I need the piece that joins the two 1.4 mm shell halves of a drone's fuselage along the back, and seats what stands there. We build 60 a year, one in each.

Datum: the front end of the joint, on the outside of the back; y runs aft along it, z up. The back's surface comes as a file.

- Three antennas with 6 mm studs, 17 mm long, at y 121, 200 and 349. Each has a 3 mm nut below and needs 6 mm of thread left for its plug. The shell has 14 mm holes there, and the antennas must not press on it.
- A hatch latch under y 26, whose 5.2 mm wide knob slides 8 mm along y. Its case is glued to the piece's underside, as far aft as y 48.
- Two 3 mm plywood frames at y 144 and 452, with notches 32.2 mm wide and floors at z -7.
- A cover's M4 screw at y 489, z -13, its head leaning 4.7 degrees forward.

Loads are light. It sees rain, and -20 to 45 °C.

The top has to follow a curved back while bosses, a slot and a sloping lug hang from it, so I sinter it in PA12. The strip is 32 mm wide, which gives each shell half a 16 mm glue lap, and its underside lies flat at z -7 in the frames' notches.

The antenna bosses are 12 mm across and rise through the shell's holes to z 1. The curved back lies 0.3 to 0.6 mm above z 0 there, so they stand 0.4 to 0.7 mm proud of it, and the antennas clamp on nylon and not on the sheet. From z 1 to the underside is 8 mm; with the 3 mm nut, 6 mm of the 17 mm stud is left for the plug.

Four pockets from below leave a 1.5 mm roof under the shell. They stop short of the bosses, the latch and both frames, where the strip stays solid. The latch's slot is 14 × 6 mm: 8 mm of travel plus the knob.

Behind the last frame a stepped lug drops to the cover's screw. It is 16 mm wide and 10 mm deep, with a 5 mm hole for a melted-in M4 insert.

The model, in build123d:

```python
"""Spine. Joins the halves along the back and seats latch and antennas; in its own frame."""

import functools
import math
from bisect import bisect
from itertools import accumulate
from build123d import *

SHELL = 1.4  # fuselage and hatch
WALL = 1.5
FRAME_BOND = 0.16
CLEAR_M6 = 6.6
INSERT_D = 5
HULL = [
    (0.4, 4, 327, 331, 335, 2, 2, 0, 0),
    (10, 21, 311, 331, 350, 2, 2, 0, 0),
    (40, 41, 290, 330, 374, 2, 2.1, 0, 0),
    (100, 66, 263, 329, 404, 2, 2.3, 0, 0),
    (200, 96, 232, 331, 449, 2, 2.6, 0, 0),
    (320, 120, 209, 342, 491, 2, 3, 0, 0),
    (470, 135, 195, 363, 517, 2.05, 3.5, 0, 0),
    (650, 142, 189, 387, 525, 2.15, 4, 0, 0.02),
    (850, 145, 192, 402, 514, 2.3, 4, 0.2, 0.14),
    (1050, 145, 206, 407, 498, 2.4, 3.7, 0.35, 0.23),
    (1230, 141, 227, 408, 483, 2.4, 3.4, 0.45, 0.3),
    (1400, 126, 241, 403, 468, 2.5, 3.2, 0.4, 0.3),
    (1560, 102, 249, 396, 452, 2.6, 3.2, 0.2, 0.18),
    (1760, 72, 261, 386, 429, 2.6, 3.2, 0.05, 0.08),
]
HULL_STATIONS = [0.4, 2, 5, 10, 17, 27, 40, 58, 80, 108, 142, 185, 235, 295, 365, *range(440, 1761, 88)]
HULL_DRAFT = 0.05  # back and belly fall away from the seam
SPINE_SLOPE = 4.7
SPINE = Location((0, 850, 514), (-SPINE_SLOPE, 0, 0))
SPINE_SIZE = (32, 470, 7)
LATCH_Y, WHIP_Y, DISC_Y, PUCK_Y = 26, 121, 200, 349  # along the spine
SPINE_BOSS = 12
SPINE_PROUD = 1
SPINE_POCKETS = ((52, 108), (148, 187), (213, 336), (362, 436))
LATCH_TRAVEL = 8
COVER_FRONT_SCREW, COVER_LUG_Z = (0, 1336, 467), 461


def between(rows, at):
    """The row at a station, on curves that pass through the given rows and never overshoot them."""
    steps = [b[0] - a[0] for a, b in zip(rows, rows[1:])]
    rates = [[(v - u) / h for u, v in zip(a, b)] for a, b, h in zip(rows, rows[1:], steps)]
    slopes = [rates[0], *([2 * p * q / (p + q) if p * q > 0 else 0 for p, q in zip(a, b)] for a, b in zip(rates, rates[1:])), rates[-1]]
    k = min(max(bisect([r[0] for r in rows], at) - 1, 0), len(steps) - 1)
    t, h = (at - rows[k][0]) / steps[k], steps[k]
    return [(1 + 2 * t) * (1 - t) ** 2 * a + t * (1 - t) ** 2 * h * p + t * t * (3 - 2 * t) * b + t * t * (t - 1) * h * q
            for a, b, p, q in zip(rows[k], rows[k + 1], slopes[k], slopes[k + 1])]


def curve(points, ends=None):
    """A spline with one step of its parameter from point to point."""
    points = [Vector(p) for p in points]
    ways = ends and [Vector(e).normalized() * (b - a).length for e, (a, b) in zip(ends, (points[:2], points[-2:]))]
    return Edge.make_spline(points, ways, parameters=list(range(len(points))), scale=False)


def quarter(half, high, full, lean, draft, wall, count=8):
    """Evenly spaced points (across, up) from a section's widest place to its crown, at an even wall from the section outside it."""
    fine, points = [], [(half, 0)]
    for k in range(201):
        rise, out = math.sin(k * math.pi / 400) ** (2 / full), math.sin((200 - k) * math.pi / 400) ** (2 / full)
        across = (half + wall - lean * (high + wall) * rise) * out
        fine.append(Vector(across, (high + wall - draft * across) * rise))
    run = [0, *accumulate((b - a).length for a, b in zip(fine, fine[1:]))]
    for s in (run[-1] * k / count for k in range(1, count)):
        i = bisect(run, s) - 1
        along = (fine[i + 1] - fine[i]).normalized()
        points.append(tuple(fine[i] + along * (s - run[i]) + Vector(-along.Y, along.X) * wall)[:2])
    return [*points, (0, high)]


def arches(y, half, low, chine, top, full_up, full_down, lean_up=0, lean_down=0, draft=0, wall=0):
    """A section across y: one arch above the chine and one below it."""
    edges, half = [], half - wall * (math.hypot(1, lean_up) - 1)
    for high, full, lean in ((top - chine, full_up, lean_up), (low - chine, full_down, lean_down)):
        side, way = quarter(half, abs(high), full, lean, draft, wall), math.copysign(1, high)
        points = [(x, y, chine + way * z) for x, z in side] + [(-x, y, chine + way * z) for x, z in side[-2::-1]]
        edges.append(curve(points, [(-lean, 0, way), (-lean, 0, -way)]))
    return Wire(edges)


def inside(row_at, y, wall):
    """The row (y, half width, bottom, chine, top, ...) of the room inside a wall; a negative wall lies outside."""
    here, on = row_at(y)[1:], row_at(y + 0.01)[1:]
    slopes = [(b - a) / 0.01 for a, b in zip(here, on)]
    shift = wall * math.sin(math.atan(slopes[0]))
    for k, way in ((0, -1), (1, 1), (3, -1)):
        here[k] += slopes[k] * shift + way * wall * math.hypot(1, slopes[k])
    return y + shift, *here


def hull_row(y):
    return between([(math.sqrt(r[0]), *r[1:]) for r in HULL], math.sqrt(y))


@functools.cache
def hull(wall=0.0):
    """The fuselage as one solid, or the room inside that wall."""
    stations = HULL_STATIONS[:-1] + [HULL_STATIONS[-1] + 2 * wall]
    return Solid.make_loft([arches(*inside(hull_row, y, wall), HULL_DRAFT, wall) for y in stations])


BOTTOM, TOP = (Align.CENTER, Align.CENTER, Align.MIN), (Align.CENTER, Align.CENTER, Align.MAX)

width, length, depth = SPINE_SIZE
lug = SPINE.inverse() * Pos(*COVER_FRONT_SCREW[:2], COVER_LUG_Z)
with BuildPart() as spine:
    with Locations((0, length / 2, -depth)):
        Box(width, length, 20, align=BOTTOM)
    add(SPINE.inverse() * hull(SHELL + FRAME_BOND), mode=Mode.INTERSECT)
    for y0, y1 in SPINE_POCKETS:
        pocket = Solid.make_box(width - 4, y1 - y0, 20, Plane((2 - width / 2, y0, -depth - 5)))
        add(pocket.intersect(Pos(0, 0, -WALL) * SPINE.inverse() * hull(SHELL + FRAME_BOND)).solids(), mode=Mode.SUBTRACT)
    with Locations(*[(0, y, -depth) for y in (WHIP_Y, DISC_Y, PUCK_Y)]):
        Cylinder(SPINE_BOSS / 2, depth + SPINE_PROUD, align=BOTTOM)
        Cylinder(CLEAR_M6 / 2, 40, mode=Mode.SUBTRACT)
    with BuildSketch(Plane((0, LATCH_Y, 0))):
        SlotOverall(LATCH_TRAVEL + 6, 6, rotation=90)
    extrude(amount=20, both=True, mode=Mode.SUBTRACT)
    with Locations(lug):  # for the tail cover's front screw
        with Locations((0, -11, 0)):
            Box(16, 38, 10, align=TOP)
        with Locations((0, -24, 0)):
            Box(16, 12, 10, align=BOTTOM)
        Cylinder(INSERT_D / 2, 10, align=TOP, mode=Mode.SUBTRACT)

result = spine.part
```
